Where the load stud of a hanging scale enters the top of its plastic case, we need a piece that seals the hole and keeps clamp force off the plastic. Measure from the case's flat top seat, 37 mm across.

- Above: a steel coupling, 35 mm in diameter, whose face must sit 9 mm up.
- Below: a steel bracket, whose face must sit 6 mm down.
- Through the middle: a 12 mm stud.
- The case wall is 4.4 mm thick. Its hole is drafted for moulding and measures 24.1 mm at the seal, with a lead-in opening to 25.2 mm over the first 1 mm.
- The seal is a 20 × 2 O-ring.

Allow 15 kN of clamp between coupling and bracket. Splashes and daily wiping reach it. 1,500 a year.

Clamped directly, the plastic would carry 15,000 N on a ring of about 410 mm², or 37 MPa, and would creep. So a spigot 6 mm long passes right through the 4.4 mm wall and bears on the bracket. The wall is only located, not squeezed.

The collar is turned from stainless 304 in one piece and parted off. Its head is 35 mm across and 9 mm high, flush with the coupling. The spigot is 23.9 mm, a close fit in the 24.1 mm hole, and the bore is 12.5 mm for the stud.

The O-ring groove is 21 mm in diameter and 2.7 wide, starting 1.2 mm below the shoulder, so the ring lies past the lead-in and within the wall. It is squeezed about 21%. The ring seals only round the spigot: water could still creep between the head and the coupling and run down the stud, so these two faces are joined with a sealing adhesive at assembly. At the groove the steel carries 15,000 / 224 = 67 MPa. A 0.5 mm chamfer on the spigot's end eases it in.

The part in CadQuery (millimetres):

```python
"""Collar."""

import cadquery as cq

COUPLING_D = 35
COUPLING_CHAMFER = 0.5
COLLAR_H, COLLAR_BORE = 9, 12.5
SPIGOT_D, SPIGOT_L, SPIGOT_LEAD = 23.9, 6, 0.5
SEAL_GROOVE_D, SEAL_GROOVE_W, SEAL_GROOVE_AT = 21, 2.7, 1.2  # squeezes the O-ring 20 x 2 by 21%

collar = (
    cq.Workplane("XY")
    .circle(COUPLING_D / 2)
    .extrude(COLLAR_H)
    .edges("%CIRCLE")
    .chamfer(COUPLING_CHAMFER)
)

spigot = (
    cq.Workplane("XY")
    .circle(SPIGOT_D / 2)
    .extrude(-SPIGOT_L)  # takes the clamp force past the plastic
    .faces("<Z")
    .edges()
    .chamfer(SPIGOT_LEAD)
)

seal_groove = (
    cq.Workplane("XY")
    .workplane(offset=-SEAL_GROOVE_AT)
    .circle(SPIGOT_D)
    .circle(SEAL_GROOVE_D / 2)
    .extrude(-SEAL_GROOVE_W)
)

result = (
    collar.union(spigot)
    .cut(seal_groove)
    .faces(">Z")
    .workplane()
    .hole(COLLAR_BORE)
)
```
